A quadcopter holds its height by an air-pressure sensor, and gusts from the propellers or sunlight on the chip upset the reading. This part covers the chip while still letting the still-air pressure reach it. The chip is about 1.2 mm tall, on top of a board 15 mm square. Measured from the board's centre, a row of four solder pins stands up at x = -5.4 mm and must stay free. The cover may overhang the opposite edge by 1 mm. A strip of cloth tape 7.5 mm wide goes over it in the y direction and sticks to the board's two sides. It's for dry-weather use, 100 pieces a year.

Foam slows a gust and shades the chip, while pressure passes through it; the grade has to be open-celled for that. It is a plain block, laser-cut from 3 mm sheet.

Three millimetres leaves 1.8 mm of foam above the chip once it has pressed in. The block is 11.5 mm long in x. Placed 2 mm off the board's centre, it starts 1.3 mm clear of the pins and ends 0.25 mm past the opposite edge. In y it is 12 mm, which leaves 1.5 mm of board on each side, so the tape can slope down to the edges and hold.

The tape covers only 7.5 mm of the length, so 4 mm of the top stays open, shared between the two ends, and air reaches the foam there.

CAD program (FreeCAD, mm):

```python
"""Sensor foam."""

import FreeCAD as App
import Part
from FreeCAD import Vector

FOAM = (11.5, 12, 3)

foam = Part.makeBox(*FOAM, Vector(-FOAM[0] / 2, -FOAM[1] / 2, 0))

result = foam
Part.show(result)
```
